Worn cloth strips slide out lengthwise through one end of a cleaning roller, and this part holds them in until then. The roller's end face is 50 mm across and has eight notches at 45 degrees, where beads 8 mm thick run 19 mm from the axis. Between notches, four M3 screw heads stand on the face, 5.5 mm across and 3 mm high, 21 mm from the axis and 90 degrees apart. A plain 12 mm shaft comes out of the middle, and a bearing leaves 32 mm free along it. In the field, someone with a hex key must be able to open at least four notches at a time with shaft and bearing in place. It turns at 170 rpm in dust. Two a robot: 200 a year.

The part has to open without leaving the shaft, so I make it a disc that shuts all the notches in one position and opens some in another. The screw heads set the position. Four 6.5 mm holes drop over them, and the disc is 3 mm thick like the heads, so it lies flat and can't creep round.

Four gates, 9.5 mm wide, lie between the holes. Closed, they stand halfway between notches, and the disc still covers most of each bead. Lifted 3 mm and turned 22.5 degrees, they face four notches, and turned the other way, the other four. They reach in to just short of the boss.

The 28 x 12 mm boss takes an M5 set screw on the shaft. Disc and boss are 15 mm long together, which leaves 17 mm to lift. The disc is 54 mm across, to cover the face. I turn it from 6061 bar, then drill it and mill the gates.

CAD program (CadQuery, mm):

```python
"""Fin keeper."""

import math
import cadquery as cq

LEAD_IN = 0.5
BORE = 12
SET_D = 5
BOSS_D = 28
BOSS_L = 12
CORE_D = 50
FINS = 8
SLOT_R = 19
PORT_R = 21
NOTCH_W, KEEPER_D, KEEPER_T, KEEPER_HOLE = 9.525, 54, 3, 6.5


def half_section(points):
    """A closed outline of (radius, height), to revolve about z."""
    return cq.Workplane("XZ").polyline(points).close()


def around(r, count, start=0):
    return [(r * math.cos(a), r * math.sin(a)) for a in (math.radians(start + 360 * k / count) for k in range(count))]


def set_screw_hole():
    return cq.Workplane("YZ", origin=(0, 0, BOSS_L / 2)).circle(SET_D / 2).extrude(BOSS_D)


def boss_outline():
    r, c = BORE / 2, LEAD_IN
    return [(BOSS_D / 2, 0), (BOSS_D / 2, BOSS_L - c), (BOSS_D / 2 - c, BOSS_L), (r + c, BOSS_L), (r, BOSS_L - c)]


PORTS = around(PORT_R, 4, 180 / FINS)


def notches(count, start=0):
    """Open toward the rim, each wide enough for a fin's bead."""
    return (
        cq.Workplane("XY")
        .polarArray(SLOT_R + CORE_D / 4, start, 360, count)
        .slot2D(CORE_D / 2 + NOTCH_W, NOTCH_W)
    )


GATES, GATE_START = FINS // 2, -180 / FINS


def make_fin_keeper():
    """Clocked by the heads of the hub's screws, it shuts all notches. Lifted off them and turned half a pitch either way, its gates open four.

    The lowest fin, or cloth strip, then draws out under the bearing, its bead sagging 5 mm on the way.
    The boss stands on z = 0 and the disc lies below it, so the roller's end face is at z = -3.
    """
    r, c = KEEPER_D / 2, LEAD_IN
    outline = [*boss_outline(), (BORE / 2, c - KEEPER_T), (BORE / 2 + c, -KEEPER_T), (r, -KEEPER_T), (r, 0)]
    ports = cq.Workplane("XY").pushPoints(PORTS).circle(KEEPER_HOLE / 2).extrude(-KEEPER_T)
    return (
        half_section(outline)
        .revolve(360, (0, 0, 0), (0, 1, 0))
        .cut(ports)
        .cut(notches(GATES, GATE_START).extrude(-KEEPER_T))
        .cut(set_screw_hole())
    )


result = make_fin_keeper()
```
